Job: hold the lower edge of a robot's thin skirt panel to the floor plate, and take knocks before the panel does. The robot weighs 5.6 kg and can run into a wall at 0.8 m/s.

Datum: the plate's top edge, at the middle of a notch 28.6 mm wide and 10 mm deep. The plate is 3 mm thick, with a 3.4 mm hole 18 mm in from the edge.

The panel is 1.5 mm thick and leans inward 28.5° from upright. Its outer lower corner is 3 mm outside the datum and level with it. Two M2 screws come through it square to its face, 8.5 mm either side of the middle and 5 mm up the slope. They are undone at every service. Each panel has two clips, 76 mm either side of its middle, and its lower edge runs out to 135 mm either side.

The floor is 16 mm below the datum, with taped cables up to 3 mm high. Eight a year.

Knocks, a sloping seat and reusable threads have to fit into one small block. Eight a year don't pay for a mould, so it is printed in ABS. It lies on its side in the printer, so the whole section is within each layer and a knock doesn't peel layers apart.

A 3 mm foot takes one M3 bolt through the plate. The neck drops through the notch with 0.3 mm behind it. That gap closes before the 0.4 mm of play around a centred bolt does, so the plate's edge takes the blow.

The nose stands 5 mm outside the plate, 2 mm beyond the panel, and ends 7 mm above the floor, clear of the tape. Above the nose, the outer face follows the panel's slope. Two holes, 3 mm across and 5.5 mm deep, take heat-set M2 inserts, since screws cut straight into plastic would wear out with service.

The nose shields a panel with a full-length lower edge only when the robot hits a wall nearly square. It ends 76 + 14 = 90 mm from the panel's middle, and the panel's lower edge runs 45 mm further. With a lead of 2 mm, the panel strikes first at more than 2.5° off square (tan 2.5° = 2/45). The panel's designer is therefore asked to cut both ends of that edge back by 45 mm, level with the outer ends of the noses, before the panels are made. Even at 45° off square, the nose then leads the edge by 2 × cos 45° = 1.4 mm. The outermost screw keeps 90 − 76 − 8.5 = 5.5 mm to the edge's new end. Until the panel has these cuts, the nose is sure to take the knock first only within 2.5° of square.

The part in OpenSCAD (millimetres):

```openscad
// Hem clip.

$fn = 96;

PANEL_T = 1.5;
CLEAR_M3 = 3.4;
INSERT_D = 3;
INSERT_HOLE_L = 5.5;
SKIRT_FACE = [[200, 16], [65, 265]];
HEM_SCREW_PITCH = 17;
HEM_SCREW_V = 5;
BASE_HALF = 197;
BASE_TOP = 16;
CLIP_W = 28;
CLIP_NOTCH = 10;
CLIP_PROUD = 5;
CLIP_DROP = 9;
CLIP_H = 9;
CLIP_BACK = 12;
CLIP_FOOT = 23;
CLIP_FOOT_T = 3;
CLIP_BOLT = 18;
eps = 0.01;

// How far a sloping face leans out from upright, in degrees.
function lean(face) = atan2(face[1][0] - face[0][0], face[1][1] - face[0][1]);

// Distance from the centre, at height z, of the plane that lies depth behind the face.
function reach(face, z, depth = 0) =
    face[0][0] + (z - face[0][1]) * tan(lean(face)) - depth / cos(lean(face));

function slope(z) = [reach(SKIRT_FACE, BASE_TOP + z, PANEL_T) - BASE_HALF, z];

// At the middle of the foot of a face that looks to +x: x across, y up the slope, z outward.
module on_face(face) {
    translate([face[0][0], 0, face[0][1]])
        rotate([0, lean(face), 0])
            rotate([90, 0, 90])
                children();
}

module hem_inserts() {
    translate([-BASE_HALF, 0, -BASE_TOP])
        on_face(SKIRT_FACE)
            for (s = [-1, 1])
                translate([s * HEM_SCREW_PITCH / 2, HEM_SCREW_V, -PANEL_T - INSERT_HOLE_L])
                    cylinder(d = INSERT_D, h = INSERT_HOLE_L + eps);
}

// Origin at the top edge of the base plate; its nose is a bumper under the hem.
module hem_clip() {
    difference() {
        rotate([90, 0, 0])
            linear_extrude(height = CLIP_W, center = true)
                polygon([
                    [-CLIP_FOOT, 0],
                    [-CLIP_NOTCH + 0.3, 0],
                    [-CLIP_NOTCH + 0.3, -CLIP_DROP],
                    [CLIP_PROUD, -CLIP_DROP],
                    [CLIP_PROUD, -PANEL_T],
                    slope(-PANEL_T),
                    slope(CLIP_H),
                    [-CLIP_BACK, CLIP_H],
                    [-CLIP_BACK, CLIP_FOOT_T],
                    [-CLIP_FOOT, CLIP_FOOT_T]
                ]);
        translate([-CLIP_BOLT, 0, -eps])
            cylinder(d = CLEAR_M3, h = CLIP_FOOT_T + 2 * eps);
        hem_inserts();
    }
}

hem_clip();
```
